This is the body of a closed servo motor. It holds the wound stator, joins the two end shields and gives off the heat. Distances run back from its front face.

- Stator: steel, 175.25 mm across, from 15 to 175 mm. It must not turn at 111 N m with the body at 110 °C. A notch 8.2 mm wide along its top sets its angle.
- Shields at 0 and 255 mm: registers 177.96 mm across and 8 mm long.
- M8 screws on a 215 mm circle, on the diagonals, at both ends. They hold the front shield, and at the rear a cover that closes over the rear shield.
- Rear shield: four M5 screws on a 190 mm circle at 46.5, 135, 225 and 315°, seen from the front and counted anticlockwise from the right.
- Outline shared with the front shield and the rear cover: 190 mm square, edges cut 21 mm.
- Terminal box on top, centred at 197 mm: M5 screws 36 mm fore and aft, 30 mm to each side. Three leads rise between 221 and 241 mm.
- Two rating plates, each on two 2 mm grooved pins 67 mm apart: one across the top at 121 mm, one along the right side, seen from the front, at 44.5 mm and 41 mm above the axis.
- Coolant splash, IP64. Low mass matters.
- 3,000 a year.

The section is the same from end to end, so I extrude it in 6063-T6, saw it and bore it. Hollow corners save about 2 kg. A 16 mm web between each pair of hollows takes the M8 threads.

The stator is shrunk in. The seat is bored to 175 mm, 0.25 mm under the stack, and ends at the 172 mm extruded bore, which forms the stop. Heating to 110 °C takes up 11e-6 x 175 x 90 = 0.17 mm of that, so the grip stays. Cold, the wall carries about 0.25 / 175 x 70,000 = 100 MPa. An M8 thread in the top takes a set screw that clocks the stack.

The shrink opens the front end, so the front register is bored to 177.9 mm and the rear one to 178 mm. A groove 2 mm wide in each end face takes a sealing cord. It runs outside the hollows and loops inside the screws. The box screws have bare spot faces for the earth.

The model, in CadQuery:

```python
"""Housing.

The front face lies at z = 0 and the rear one at z = -255; y points up, and x to the right as seen from the front.
A station (..._X) is a place along the axis from the motor's flange face, 70 mm in front of the housing; minus is to the rear.
"""

import math
import cadquery as cq

BODY = 190
HALF = BODY / 2
EDGE_CHAMFER = 21
EDGE_R = 2
SEAM = 0.5  # chamfer at the joints of the body
FRONT_L = 70
HOUSING_L = 255
HOUSING_X = -FRONT_L
REGISTER_D = 178
REGISTER_DEPTH = 9
REGISTER_GROWTH = 0.1  # the housing's front register is bored under size, and the shrunk-in stator opens it
CORD_GROOVE_W = 2
CORD_GROOVE_DEPTH = 1.15
CORD_INSET, CORD_LOOP_R, CORD_BEND_R = 2.6, 6, 4
BOLT_CIRCLE = 215
CORE_X, CORE_L = -85, 160
CORE_END_X = CORE_X - CORE_L
STATOR_D = 175
LOCK_X = -231
LOCK_SCREW = 8
LOCK_L = 10
EXTRUDED_BORE = 172  # behind the stator's seat; the step is its stop
VOID_WALL, VOID_INNER_R, VOID_WEB, VOID_FROM, VOID_R = 5, 93.5, 16, 38, 2  # hollow corners
CORNER_SCREW, CORNER_TAP_DEPTH = 8, 23
RIVET_PITCH = 67
RIVET_D = 2
RIVET_HOLE_DEPTH = 4
TOP_PLATE_X, SIDE_PLATE_X, SIDE_PLATE_UP = -191, -114.5, 41
SHIELD_SCREW, SHIELD_CIRCLE, SHIELD_TAP_DEPTH = 5, 190, 13
SHIELD_ANGLES = (46.5, 135, 225, 315)  # uneven, so that the shield fits one way only
BOX_X = -267
EARTH_SPOT_D, EARTH_SPOT_DEPTH = 12, 0.4  # bare spot faces carry the earth from the box to the housing
BOX_SCREW, BOX_TAP_DEPTH = 5, 8.4
BOX_HOLES = [(x, y) for x in (-36, 36) for y in (-30, 30)]
WINDOW_AT, WINDOW_L, WINDOW_W, WINDOW_R = -34, 20, 42, 7  # way of the phase leads
PITCH = {2.5: 0.45, 3: 0.5, 4: 0.7, 5: 0.8, 6: 1, 8: 1.25, 12: 1.75}
TAP_DRILL = {2.5: 2.05, 3: 2.5, 4: 3.3, 5: 4.2, 6: 5, 8: 6.8, 12: 10.2}


def polar(radius, degrees):
    return radius * math.cos(math.radians(degrees)), radius * math.sin(math.radians(degrees))


def diagonals(circle):
    """Four places on a circle, toward the body's corners."""
    return [polar(circle / 2, 45 + 90 * k) for k in range(4)]


def slope(length, degrees):
    return length * math.tan(math.radians(degrees))


def turned(outline):
    """The solid turned about z, from (diameter, z)."""
    return cq.Workplane("XZ").polyline([(d / 2, z) for d, z in outline]).close().revolve(360, (0, 0), (0, 1))


def body_corners(inset=0.0):
    flat = HALF - inset
    short = HALF - EDGE_CHAMFER - slope(inset, 22.5)
    return [(flat, -short), (flat, short), (short, flat), (-short, flat), (-flat, short), (-flat, -short), (-short, -flat), (short, -flat)]


def body_prism(length, inset=0.0):
    """The square with four chamfered edges, from z = 0 to the rear."""
    return cq.Workplane("XY").polyline(body_corners(inset)).close().extrude(-length)


def drill_depth(d, tapped):
    """A blind hole is drilled two pitches deeper than its thread."""
    return tapped + 2 * PITCH[d]


def blind_thread(d, depth):
    """A tapped blind hole that goes down from z = 0."""
    core, floor = TAP_DRILL[d], -drill_depth(d, depth)
    return turned([(0, 0), (d, 0), (d, -depth), (core, -depth), (core, floor), (0, floor - slope(core / 2, 20))]).val()


OUTSIDE_D = 250  # clear of the body's corners


def corner_voids():
    """Two voids at each corner, with a web between them for the screws."""
    voids = body_prism(HOUSING_L, VOID_WALL).cut(cq.Workplane("XY").circle(VOID_INNER_R).extrude(-HOUSING_L))
    for width, turn in [(2 * VOID_FROM, 0), (2 * VOID_FROM, 90), (VOID_WEB, 45), (VOID_WEB, 135)]:
        band = cq.Workplane("XY").rect(OUTSIDE_D, width).extrude(-HOUSING_L)
        voids = voids.cut(band.rotate((0, 0, 0), (0, 0, 1), turn))
    return voids.edges("|Z").fillet(VOID_R)


def cord_island(outward=0.0):
    """What the sealing cord shuts in: the body's section, less a loop round each corner screw."""
    loop = CORD_LOOP_R - outward
    loops = (
        cq.Workplane("XY")
        .polarArray((BOLT_CIRCLE + OUTSIDE_D) / 4, 45, 360, 4)
        .slot2D((OUTSIDE_D - BOLT_CIRCLE) / 2 + 2 * loop, 2 * loop)
        .extrude(-CORD_GROOVE_DEPTH)
    )
    return (
        body_prism(CORD_GROOVE_DEPTH, CORD_INSET - outward)
        .cut(loops)
        .edges("|Z")
        .filter(lambda e: math.hypot(e.Center().x, e.Center().y) > BOLT_CIRCLE / 2 + 1)
        .fillet(CORD_BEND_R + outward)
    )


REGISTER_BORE = [(REGISTER_D + 1.2, 0), (REGISTER_D, -1.5), (REGISTER_D, -REGISTER_DEPTH)]
FRONT_REGISTER_BORE = [(d - REGISTER_GROWTH, z) for d, z in REGISTER_BORE]
STATOR_SEAT = [(STATOR_D + 1, -REGISTER_DEPTH), (STATOR_D, -REGISTER_DEPTH - 2), (STATOR_D, CORE_END_X - HOUSING_X)]
# places on the top are (z, x), and on the side (y, z)
TOP_RIVETS = [(TOP_PLATE_X - HOUSING_X, side * RIVET_PITCH / 2) for side in (-1, 1)]
SIDE_RIVETS = [(SIDE_PLATE_UP, SIDE_PLATE_X - HOUSING_X + side * RIVET_PITCH / 2) for side in (-1, 1)]
BOX_THREADS = [(BOX_X + x - HOUSING_X, y) for x, y in BOX_HOLES]
WINDOW_Z = BOX_X + WINDOW_AT - HOUSING_X
LOCK_THREAD = (LOCK_X - HOUSING_X, 0)
SHIELD_HOLES = [polar(SHIELD_CIRCLE / 2, a) for a in SHIELD_ANGLES]


def mirrored(point):
    return point[0], -point[1]


front = cq.Workplane("XY")
rear = cq.Workplane(cq.Plane(origin=(0, 0, -HOUSING_L), xDir=(1, 0, 0), normal=(0, 0, -1)))
top = cq.Workplane("ZX", origin=(0, HALF, 0))
side_face = cq.Workplane("YZ", origin=(HALF, 0, 0))

housing = body_prism(HOUSING_L).edges("|Z").fillet(EDGE_R).faces("|Z").edges().chamfer(SEAM)
housing = housing.cut(cq.Workplane("XY").circle(EXTRUDED_BORE / 2).extrude(-HOUSING_L)).cut(corner_voids())
housing = housing.cut(turned([(0, 0), *FRONT_REGISTER_BORE, *STATOR_SEAT, (0, STATOR_SEAT[-1][1])]))
housing = housing.cut(turned([(d, -HOUSING_L - z) for d, z in [(0, 0), *REGISTER_BORE, (0, -REGISTER_DEPTH)]]))

cord_groove = cord_island(CORD_GROOVE_W / 2).cut(cord_island(-CORD_GROOVE_W / 2))
housing = housing.cut(cord_groove).cut(cord_groove.translate((0, 0, CORD_GROOVE_DEPTH - HOUSING_L)))

corner_thread = blind_thread(CORNER_SCREW, CORNER_TAP_DEPTH)
shield_thread = blind_thread(SHIELD_SCREW, SHIELD_TAP_DEPTH)
housing = (
    housing.copyWorkplane(front)
    .pushPoints(diagonals(BOLT_CIRCLE))
    .cutEach(lambda loc: corner_thread.moved(loc), True)
    .copyWorkplane(rear)
    .pushPoints(diagonals(BOLT_CIRCLE))
    .cutEach(lambda loc: corner_thread.moved(loc), True)
    .pushPoints([mirrored(at) for at in SHIELD_HOLES])
    .cutEach(lambda loc: shield_thread.moved(loc), True)
)

# threads for the stator's set screw and the terminal box, and the window for the phase leads
box_thread = blind_thread(BOX_SCREW, BOX_TAP_DEPTH)
housing = (
    housing.copyWorkplane(top)
    .pushPoints([LOCK_THREAD])
    .hole(LOCK_SCREW, LOCK_L)
    .pushPoints(BOX_THREADS)
    .cutEach(lambda loc: box_thread.moved(loc), True)
    .pushPoints(BOX_THREADS)
    .hole(EARTH_SPOT_D, EARTH_SPOT_DEPTH)
)
window = (
    cq.Workplane("ZX", origin=(0, HALF, WINDOW_Z))
    .rect(WINDOW_L, WINDOW_W)
    .extrude(-HALF / 2)
    .edges("|Y")
    .fillet(WINDOW_R)
)
housing = housing.cut(window)

housing = (
    housing.copyWorkplane(top)
    .pushPoints(TOP_RIVETS)
    .hole(RIVET_D, RIVET_HOLE_DEPTH)
    .copyWorkplane(side_face)
    .pushPoints(SIDE_RIVETS)
    .hole(RIVET_D, RIVET_HOLE_DEPTH)
)

result = housing
```
